An underwater claw has two jaws, each made of two like fingers side by side. The jaws are offset sideways, so that their fingers pass each other in planes 5.08 mm apart. Design the finger, with its pivot as the datum.

1. The pivot bush is 10 mm outside and 5.5 mm long, including a 1 mm collar.
2. A 6 mm pin works the finger. It moves in a straight line 30 mm beside the pivot, from 6.5 mm behind it to 6.5 mm ahead.
3. The claw's centre plane is also 30 mm beside the pivot. The jaws must close fully there and open to at least 90 mm at the tips.
4. The tips reach about 150 mm ahead.
5. M4 screws hold two spacers to the twin finger, 46 and 72 mm ahead of the pivot.
6. The pin pushes each finger with up to 175 N.
7. Sea water and sand. Twenty a year.

All the working features lie in one plane, so the finger is a flat profile, laser cut from 4.76 mm 6061-T6. That thickness also supports the bush's 4.5 mm barrel along its whole length.

The pin's 13 mm stroke turns the finger through 2 × atan(6.5/30) = 24.5°. The tip curves 44 mm inward, 14 mm past the centre plane, so the jaws close with their tips crossed. Opened, they stand about 100 mm apart.

The lever has a 6.2 mm slot with 3 mm of length to spare, because the pin's distance from the pivot changes by 0.7 mm over the stroke. At the pivot, 22 mm of width surrounds the 10 mm bore. There, 175 N × 30 mm gives about 15 MPa.

The bush's seat is reamed after cutting, since a laser edge is too rough for a press fit. Tumbling rounds the edges for live animals. Hard anodising, 40 µm thick, protects the slot against sand. Half of the coat grows outward and closes the bush's seat by 0.04 mm, so the seat is reamed to 10.04 mm beforehand and ends at the 10 mm drawn.

CAD program (FreeCAD, mm):

```python
"""Finger. The pivot at the origin; the lever and the tip point to +x."""

import FreeCAD as App
import Part
from FreeCAD import Vector

Z = Vector(0, 0, 1)
T_BAR = 4.76
PIVOT_X = 30
PIVOT_Z = 108
GRIP_STROKE = 13
GRIP_PIN_D = 6
GRIP_PIN_Z = PIVOT_Z - GRIP_STROKE / 2
JAW_SCREWS = ((-1, 46), (-1, 72))
PIVOT_BUSH_D = 10
CLEAR = {2: 2.4, 3: 3.4, 4: 4.5, 5: 5.5, 6: 6.6, 8: 9}


def arc(*points):
    """An arc through three points (x, y)."""
    return Part.Arc(*[Vector(x, y, 0) for x, y in points]).toShape()


def line(start, end):
    """A straight edge between two points (x, y)."""
    return Part.makeLine(Vector(*start, 0), Vector(*end, 0))


def slot(start, end, width):
    """A bar with round ends, centred on start and end, as thick as the finger."""
    along = (end - start).normalize() * (width / 2)
    side = Vector(-along.y, along.x, 0)
    wire = Part.Wire([
        Part.makeLine(start - side, end - side),
        Part.Arc(end - side, end + along, end + side).toShape(),
        Part.makeLine(end + side, start + side),
        Part.Arc(start + side, start - along, start - side).toShape(),
    ])
    return Part.Face(wire).extrude(Z * T_BAR)


def pierce(holes):
    """Cutters for round holes (x, y, d) through the finger."""
    return [Part.makeCylinder(d / 2, T_BAR + 2, Vector(x, y, -1)) for x, y, d in holes]


LEVER = Vector(PIVOT_X, GRIP_PIN_Z - PIVOT_Z, 0)

outline = Part.Wire([
    arc((-11, 0), (0, -11), (11, 0)),
    line((11, 0), (10, 80)),
    arc((10, 80), (19, 118), (44, 146)),
    arc((44, 146), (44.5, 150), (40, 151)),
    arc((40, 151), (3, 124), (-13, 80)),
    line((-13, 80), (-11, 0)),
])
part = Part.Face(outline).extrude(Z * T_BAR)
part = part.fuse(slot(Vector(0, 0, 0), LEVER * 1.04, 17)).removeSplitter()

pin_travel = Vector(LEVER).normalize() * 3
part = part.cut(slot(LEVER - pin_travel * 0.5, LEVER + pin_travel * 0.5, GRIP_PIN_D + 0.2))
for hole in pierce([(x, y, CLEAR[4]) for x, y in JAW_SCREWS] + [(0, 0, PIVOT_BUSH_D)]):
    part = part.cut(hole)

result = part.removeSplitter()
Part.show(result)
```
